- Keeps a drone's plug-in battery down; one move of the hand frees it.
- Datum: the pivot post's axis, with z = 0 on the cover that it stands on.
- Post: 7.8 mm across, 4.5 mm high. A screw holds a 15 mm washer on its top, with a thin bowed spring washer beneath.
- Battery lid: its edge runs parallel to x at y = -20, and its top lies at z = -0.5. The battery lifts straight up.
- Load: 130 N upward, twice the battery's weight, if the aircraft is tipped over.
- It must not work loose by vibration, and must work in gloves.
- Outdoors; 20,000 a year.

A turn button needs no more than one moulded piece on the post. Its plate is 23 mm wide and 4 mm thick, 0.5 mm less than the post's height. The bowed washer fills that gap and gives the friction that holds it.

One end reaches 31 mm from the pivot and so covers the lid's edge by 11 mm. Turned by 90°, the plate is only 11.5 mm wide toward the lid and clears it by 8.5 mm.

With 130 N at the very tip, 23.5 mm beyond the washer's edge, the moment is 3.1 N m. The plate alone would see 50 MPa, which suits PA6-GF30.

Two ribs, 8 mm high and 37 mm long, stiffen it and are also the grip for finger and thumb. They stand 16.6 mm apart, so the 15 mm washer fits between them.

The model, in CadQuery:

```python
"""Battery latch. A turn button on the tail hood, whose two ribs are its grip"""

from math import radians, tan
import cadquery as cq

BOTH = (1, -1)
LATCH_T = 4

plate = cq.Sketch().rect(23, 47).vertices().fillet(5)
rib = cq.Sketch().rect(2.6, 37).vertices().fillet(1)

latch = cq.Workplane("XY", origin=(0, -7.5, 0)).placeSketch(plate).extrude(LATCH_T, taper=2)
for x in BOTH:
    latch = latch.union(
        cq.Workplane("XY", origin=(x * 9.6, -7.5, LATCH_T)).placeSketch(rib).extrude(8, taper=2)
    )
bore = cq.Solid.makeCone(8.1 / 2, 8.1 / 2 + LATCH_T * tan(radians(0.5)), LATCH_T)
latch = latch.cut(cq.Workplane(obj=bore))

result = latch
```
